Two battery packs slide side by side into a bay under a drone's deck. One piece must shut the rear of the bay, and come off without tools at every pack change.

Datum: the deck's underside, on the centre line, in the plane of the packs' rear faces. Each pack spans 15 to 113 mm from the centre line, and its top lies 6.1 mm below the deck. The deck has M5 nuts at ±32 mm, 18 mm behind the packs, for knurled screws. Each pack's plug sticks out of its rear face between 50 and 78 mm from the centre line, from 61 to 95 mm below the deck, and must stay free.

Packs weigh 6.9 kg each and must stay put at 2 g, rearward or upward. Their length varies by a millimetre or two. Foam pads 20 × 22 × 5 mm are available to take up height. 200 a year, used outdoors.

The gate has two jobs: stop the packs sliding out, and hold their rear ends down. One 5052-H32 sheet, 2.28 mm thick, does both with a single bend.

A flap 90 mm wide drops 42 mm behind the packs. It overlaps each by 30 mm and ends 19 mm above the plugs. Two packs at 2 g push 2 × 6.9 × 19.62 = 271 N. Even if that acts at the flap's lower edge, 40 mm from the bend, the stress is about 140 MPa, below the sheet's yield.

Two flat tongues, 28 mm wide, reach 26 mm forward over the packs. They leave 3.8 mm for the 5 mm pads, which are squeezed by a quarter and press the packs down.

The screw holes are round, 5.5 mm, and lie 16 mm behind the flap's front face. At 2 g rearward the screws themselves stop the gate, with 271 / 2 = 136 N on each, and it can shift only by the holes' play of 0.5 mm. The edges are tumbled because bare hands use it.

Slots, 9.5 × 5.5 mm, would let the flap be pushed up against packs of slightly different length, but they run the way the packs push, so only the screws' grip would hold the gate: finger-tight at 0.5 N·m, each M5 screw clamps with about 500 N, and at a friction of 0.2 the two hold 2 × 500 × 0.2 = 200 N of the 271 N. The gate could then slip back some 2 mm, until the slots' ends meet the screws.

Instead, the flap stands 2 mm behind a pack of nominal length, and a strip on the pack fills the gap. The packs' designer is asked for these: plastic, 25 × 30 mm, glued once to each pack's rear face where the flap meets it. A strip is 2 mm thick on a nominal pack, up to 4 mm on a short one, and left off a pack that is 2 mm too long. A nominal pack without its strip could slide back 2 mm.

CAD program (FreeCAD, mm):

```python
"""Battery gate, drawn where it sits in the drone: y points rearward, z up, and the brief's datum is at (0, 180, 588.1)."""

import math

import FreeCAD as App
import Part
from FreeCAD import Vector

CLEAR = {3: 3.4, 4: 4.5, 5: 5.5, 6: 6.6}
DECK_T = 1.9
DECK_Z = 590
UNDER_DECK = DECK_Z - DECK_T
BRACKET_T, BRACKET_R = 2.28, 3
PACK_SIZE = (98, 480, 126)
PACK_FRONT = -300
PACK_BACK = PACK_FRONT + PACK_SIZE[1]
GATE_W, GATE_DROP, GATE_SCREW, GATE_GAP = 90, 42, (32, 198), 2  # a strip on each pack's rear face fills the gap, to suit its length
GATE_FACE = PACK_BACK + GATE_GAP  # the flap's front face
GATE_TONGUE, TONGUE_REACH = (50, 78), 26


def rounded(points, radii):
    """A closed outline with square corners; there is one radius for each corner."""
    edges = []
    first = last = None
    for i, (point, r) in enumerate(zip(points, radii)):
        back = (points[i - 1] - point).normalize()
        ahead = (points[(i + 1) % len(points)] - point).normalize()
        start, end = point + back * r, point + ahead * r
        if last is None:
            first = start
        else:
            edges.append(Part.LineSegment(last, start).toShape())
        if r:
            middle = point + (back + ahead) * (r * (1 - math.sqrt(0.5)))
            edges.append(Part.Arc(start, middle, end).toShape())
        last = end
    edges.append(Part.LineSegment(last, first).toShape())
    return Part.Face(Part.Wire(edges))


GATE_HOLES = [(side * GATE_SCREW[0], GATE_SCREW[1]) for side in (-1, 1)]
GATE_END = GATE_SCREW[1] + 10


def screw_holes():
    # round, so that the screws stop the gate
    return [Part.makeCylinder(CLEAR[5] / 2, BRACKET_T, Vector(x, y, UNDER_DECK - BRACKET_T)) for x, y in GATE_HOLES]


def gate_plate():
    """What lies against the deck: two tongues reach over the packs, and press them down."""
    (inner, outer), tip, root = GATE_TONGUE, PACK_BACK - TONGUE_REACH, GATE_FACE + 2 * BRACKET_T + BRACKET_R
    right = [(inner, root), (inner, tip), (outer, tip), (outer, GATE_END)]
    points = [Vector(x, y, UNDER_DECK - BRACKET_T) for x, y in right + [(-x, y) for x, y in right[::-1]]]
    return rounded(points, [2, 4, 4, 4, 4, 4, 4, 2]).extrude(Vector(0, 0, BRACKET_T))


def gate_flap():
    """The flap behind the packs, with its square bend and the flange under the deck."""
    inner = GATE_FACE + BRACKET_T
    line = [(GATE_END, UNDER_DECK - BRACKET_T), (inner, UNDER_DECK - BRACKET_T), (inner, UNDER_DECK - GATE_DROP)]
    outside = [(GATE_END, UNDER_DECK), (GATE_FACE, UNDER_DECK), (GATE_FACE, UNDER_DECK - GATE_DROP)]
    points = [Vector(-GATE_W / 2, y, z) for y, z in line + outside[::-1]]
    return rounded(points, [0, BRACKET_R, 0, 0, BRACKET_R + BRACKET_T, 0]).extrude(Vector(GATE_W, 0, 0))


part = gate_flap().fuse(gate_plate()).removeSplitter()
result = part.cut(screw_holes())
Part.show(result)
```
